Eight fibre cassettes plug into a drawer's front panel and reach about 120 mm behind it. This part carries their rear halves and ties the drawer's side walls together.
- Datum: the drawer's mid-width, and the enclosure's front edge and underside; y runs back, z up.
- Cassette bodies are 86.4 wide and 25 high, at x ±49.25, ±147.75. They fall 3 degrees to the rear; at y 94 their middles are at z 21.6 and 58.6. Their tops slope away behind y 104.
- They enter from the front, tail first, by hand.
- Drawer: floor top at z 3.7, walls' inner faces at x ±201.5, their tops at z 45.
- A fixed cover passes above, at z 86.8.
- Each cassette weighs under 0.2 kg; its cables tug at it from behind.
- 24,000 a year.

A plate across the drawer does both jobs. I stand it at y 94, as far back as the cassettes keep their full height with some margin, so it has the longest lever against a tug on their tails.

Its eight windows are 87 x 25.7. Bare, that leaves 0.3 mm at each side of a body and, since it passes through the sheet at 3 degrees, 0.3 above and below. A coat of about 0.07 takes this to 0.23 all round: close enough to steady it, loose enough to find by hand. All eight are pierced in one stroke, so their pitch doesn't drift.

The load is small, so 1.2 mm DC01 is enough. The windows remove much of the plate, and flanges 14 mm deep give it back its stiffness: one at the top, at z 78, a foot on the drawer's floor, and a tab at each end against the walls. Foot and tabs are spot welded, the tabs only below z 45, where the walls end; above that they stand free and stiffen the plate's ends. The tabs stop 2.3 mm short of the other flanges so that the corners can be bent. It is coated with the drawer.

The part in FreeCAD (millimetres):

```python
"""Bay guide."""

from math import radians, tan
import FreeCAD as App
import Part
from FreeCAD import Vector

HEIGHT = 88
MID = HEIGHT / 2
SHEET, BEND_R = 1.2, 1.2
NOTCH_W = 400
PANEL_T = 1.5
PANEL_Y = 15.5
BAY_PITCH_X, BAY_PITCH_Z = 98.5, 37
BAYS = [((i - 1.5) * BAY_PITCH_X, MID + j * BAY_PITCH_Z) for j in (0.5, -0.5) for i in range(4)]
WINDOW, WINDOW_R = (87, 25.7), 0.6
FLOOR_Z, DRAWER_X = 2.5, NOTCH_W / 2 + PANEL_T + SHEET
CROSS_W, CROSS_FLANGE, CROSS_RELIEF = 396, 14, 3.5
GUIDE_Y, GUIDE_TOP = 94, 78
FACE_T = 2
CASSETTE_Y = PANEL_Y - FACE_T
SLOPE = 3
FALL = tan(radians(SLOPE))
WALL = 1.4
TRAY_LOW = -12.2
TRAY_RIM = 11.4


def bent(placement, width, depth, length):
    """A sheet bent to a channel: its web lies along the placement's x, its flanges point along y."""
    x, outer = width / 2, BEND_R + SHEET
    left, right = Vector(-x + outer, outer, 0), Vector(x - outer, outer, 0)
    up = Vector(0, 0, 1)
    profile = Part.Wire([
        Part.makeLine(Vector(-x, depth, 0), Vector(-x, outer, 0)),
        Part.makeCircle(outer, left, up, 180, 270),
        Part.makeLine(Vector(-x + outer, 0, 0), Vector(x - outer, 0, 0)),
        Part.makeCircle(outer, right, up, 270, 360),
        Part.makeLine(Vector(x, outer, 0), Vector(x, depth, 0)),
        Part.makeLine(Vector(x, depth, 0), Vector(x - SHEET, depth, 0)),
        Part.makeLine(Vector(x - SHEET, depth, 0), Vector(x - SHEET, outer, 0)),
        Part.makeCircle(BEND_R, right, up, 270, 360),
        Part.makeLine(Vector(x - outer, SHEET, 0), Vector(-x + outer, SHEET, 0)),
        Part.makeCircle(BEND_R, left, up, 180, 270),
        Part.makeLine(Vector(-x + SHEET, outer, 0), Vector(-x + SHEET, depth, 0)),
        Part.makeLine(Vector(-x + SHEET, depth, 0), Vector(-x, depth, 0)),
    ])
    channel = Part.Face(profile).extrude(Vector(0, 0, length))
    channel.Placement = placement
    return channel


def window_z(y):
    """How far a bay's window lies above the middle of its ports, in a sheet at y."""
    return (TRAY_LOW + TRAY_RIM + WALL) / 2 - (y - CASSETTE_Y) * FALL


def cross_plate(y, top):
    """A plate across the drawer; its top flange, foot and end tabs point to the rear."""
    half, sole = SHEET / 2, FLOOR_Z + SHEET
    front, depth = y - half, CROSS_FLANGE + half
    flanged = bent(
        App.Placement(Vector(CROSS_W / 2, front, (sole + top) / 2), App.Rotation(Vector(0, 1, 0), -90)),
        top - sole,
        depth,
        CROSS_W,
    )
    tabbed = bent(
        App.Placement(Vector(0, front, sole + CROSS_RELIEF), App.Rotation()),
        2 * (DRAWER_X - SHEET),
        depth,
        top - sole - 2 * CROSS_RELIEF,
    )
    return flanged.fuse(tabbed).removeSplitter()


window = Part.makeBox(
    WINDOW[0], 2 * SHEET, WINDOW[1], Vector(-WINDOW[0] / 2, GUIDE_Y - SHEET, -WINDOW[1] / 2)
)
corners = [e for e in window.Edges if abs(e.tangentAt(e.FirstParameter).y) > 0.9]
window = window.makeFillet(WINDOW_R, corners)
windows = [window.translated(Vector(x, 0, z + window_z(GUIDE_Y))) for x, z in BAYS]

result = cross_plate(GUIDE_Y, GUIDE_TOP).cut(windows)
Part.show(result)
```
